On a panel washing robot, a swinging post catches the hose boom for transport. Design the fixed bracket the post turns on.

Origin at the post's pivot, x sideways, y up, z away from the lid; the bracket's back lies on the lid's vertical rear skirt.

1. The skirt has M6 threads at (±38, 28). It reaches down only to y = 17; below that the bracket's back is free, with 2 mm to the frame's rear edge. The shoulder screw's thread is 11 mm long and may use 1 mm of that.
2. The post is 30 mm wide and turns on an 8 mm shoulder screw with an M6 thread. It swings 90°, from lying along +x to standing along +y, with a tail 22 mm long behind the pivot. It needs a positive stop at both ends.
3. A sprung 8 mm pin on the post, 30 mm from the pivot, must lock it in both positions.
4. The boom pushes the post sideways with 75 N, 190 mm above the pivot.
5. Room: 80 to each side, 43 up, 35 down. The post runs close in front, so no screw head may stand proud.
6. Outdoors; 200 a year.

Pushed away from its stop, the standing post loads the locking pin: 75 N × 190 / 30 = 475 N. A deep hole spreads that load. The bracket is therefore 10 mm 6061-T6 plate, thick enough for the pin, for a full M6 thread at the pivot, and for two M6 screws countersunk below its face.

Two 8.1 mm holes, at (30, 0) and (0, 30), lock the post down and up. One stop serves both ends of the swing: a 6 mm dowel pressed in at (18, −18). The post's half width is 15 and the dowel's radius 3, so its edge meets the dowel when it lies down and its tail when it stands. Pushed against the stop, the standing post bears on the dowel first, as the pin has play: 75 N × 190 / 18 = 792 N. That acts about 6 mm in front of the plate and bends the dowel with 792 × 6 / 21.2 = 224 MPa. A cold-drawn stainless dowel bears it; an annealed one, which yields at about 205 MPa, does not. The pivot screw takes both forces, 75 + 792 = 867 N, just as far out. Its shoulder sits on a ring only 1 mm wide, so the M6 core should bear the bending alone: 867 × 6 / 10.7 = 486 MPa. A stainless screw of class 70, good for 450 MPa, is too weak; it must be a steel one of class 12.9, zinc-flake coated against rust.

The outline is 100 mm wide at the screws and tapers to 60 at the bottom, with 7 mm of metal left beside the outer locking hole. It is laser cut, then drilled, reamed, tapped and countersunk in one jig, so that holes and dowel agree. Tumbled and anodised.

The part in CadQuery (millimetres):

```python
"""Park bracket."""

import cadquery as cq

SIDES = (1, -1)  # toward +x, toward -x
CLEAR = {3: 3.4, 4: 4.5, 5: 5.5, 6: 6.6, 8: 9.0, 10: 10.5, 12: 13}  # clearance holes
DOWEL_FIT = 0.02
FLANGE_SINK = 13.5
PARK_T = 10
PARK_W = 30
PARK_R = 30
PARK_HOLE = 8.1
PARK_DOWEL = 6
PARK_STOP = ((PARK_W + PARK_DOWEL) / 2, -(PARK_W + PARK_DOWEL) / 2)
PARK_BRACKET, PARK_SCREWS = ((30, -28), (50, 18), (50, 38)), [(k * 38, 28) for k in SIDES]


def park_bracket_blank():
    return (
        cq.Workplane("XY")
        .polyline([*PARK_BRACKET, *[(-x, y) for x, y in PARK_BRACKET[::-1]]])
        .close()
        .extrude(PARK_T)
        .edges("|Z")
        .fillet(5)
    )


bracket = (
    park_bracket_blank()
    .faces(">Z")
    .workplane(origin=(0, 0, 0))
    .pushPoints([(0, 0)])
    .hole(6)  # tapped M6
    .pushPoints([(PARK_R, 0), (0, PARK_R)])
    .hole(PARK_HOLE)
    .pushPoints([PARK_STOP])
    .hole(PARK_DOWEL - DOWEL_FIT)
    .pushPoints(PARK_SCREWS)
    .cskHole(CLEAR[6], FLANGE_SINK, 90)
)

result = bracket
```
